A key plate for the door of a French provincial cabinet guards the wood round the keyhole and is the door's main ornament. The key is also the door's only handle. Positions are in mm from the key's axis.

- The flat of the door's stile runs from 16 on the outer side to 13 on the inner side, where a moulding begins.
- The key has a 5 mm shank and a bit 2 thick that reaches 8 below the axis. It must pass without scraping.
- The stile has 1 mm pilots, 7.5 deep, on the vertical centreline at 40 and 149 above and below the axis, for brass pins with 2.4 mm heads.
- It may be up to 350 long.
- It is handled daily, indoors.
- 60 a year, with no money for patterns or dies.

A cast plate would suit the style but needs a pattern, so I cut this one from 2.5 mm brass sheet. The outline and the fourteen frets are cut by laser. Then the ground is routed down to 1.5 mm, which leaves half-round scrolls, 1 mm high, round the keyhole and each fret. They give the relief that a casting would have.

The plate is 24 wide, which leaves 1 mm to the moulding and 4 on the other side. It is 318 long, a row of ellipses that taper and swell, alike above and below the axis.

The keyhole is 0.4 mm larger all round than the key: a 5.8 mm circle with a slot 2.8 wide, reaching 8.4 down. Pin holes of 1.5 mm lie over the four pilots, and the outer pair hold the tips flat. The brass is polished, then darkened, so that it looks old.

The part in FreeCAD (millimetres):

```python
"""Escutcheon."""

import FreeCAD as App
import Part
from FreeCAD import Vector

KEY_D = 5
BIT_R = 8
BIT_T = 2
PLATE_T, PLATE_HOLE, PLATE_NAILS, SCROLL_R = 1.5, 1.5, (-149, -40, 40, 149), 1
LOBES = [(0, 12, 17), (27, 12, 14), (51, 10, 12), (72, 12, 11), (88, 8, 9), (111, 7, 19), (134, 4.5, 7), (143, 8, 6), (151, 4, 8)]  # the escutcheon: height, half width, half length
FRETS = [(0, 28, 7, 8), (0, 51, 5, 6.5), (-6.5, 72, 2.5, 5.5), (6.5, 72, 2.5, 5.5), (0, 87, 3.5, 4), (0, 111, 3, 13), (0, 141, 2.5, 2.5)]
SCROLLS = [(0, 0, 8, 12)] + [(x, s * y, a + 1.3 * SCROLL_R, b + 1.3 * SCROLL_R) for x, y, a, b in FRETS for s in (-1, 1)]  # raised round the keyhole and each fret


def ellipse(x, y, a, b, z=0):
    centre = Vector(x, y, z)
    edge = Part.Ellipse(centre, max(a, b), min(a, b)).toShape()
    if b > a:
        edge = edge.rotated(centre, Vector(0, 0, 1), 90)
    return edge


def oval(x, y, a, b):
    return Part.Face(Part.Wire(ellipse(x, y, a, b))).extrude(Vector(0, 0, PLATE_T))


def keyhole(room):
    length = BIT_R + room
    width = BIT_T + 2 * room
    barrel = Part.makeCylinder(KEY_D / 2 + room, PLATE_T)
    bit = Part.makeBox(width, length, PLATE_T, Vector(-width / 2, -length, 0))
    return barrel.fuse(bit).removeSplitter()


def scrolls():
    return [ellipse(x, y, a, b, PLATE_T) for x, y, a, b in SCROLLS]


# A long fretted plate, alike above and below the keyhole; its scrolls are plain half-round rims
lobes = [oval(0, y, a, b) for y, a, b in LOBES[1:]]
upper = lobes[0].multiFuse(lobes[1:])
lower = upper.mirror(Vector(0, 0, 0), Vector(0, 1, 0))

_, half_width, half_length = LOBES[0]
plate = oval(0, 0, half_width, half_length).multiFuse([upper, lower]).removeSplitter()

holes = [oval(x, s * y, a, b) for x, y, a, b in FRETS for s in (-1, 1)]
holes.append(keyhole(0.4))
holes += [Part.makeCylinder(PLATE_HOLE / 2, PLATE_T, Vector(0, y, 0)) for y in PLATE_NAILS]
plate = plate.cut(holes)

rims = []
for path in scrolls():
    start = path.valueAt(path.FirstParameter)
    tangent = path.tangentAt(path.FirstParameter)
    section = Part.Wire(Part.Circle(start, tangent, SCROLL_R).toShape())
    rims.append(Part.Wire(path).makePipeShell([section], True, False))
plate = plate.multiFuse(rims)

result = plate
Part.show(result)
```
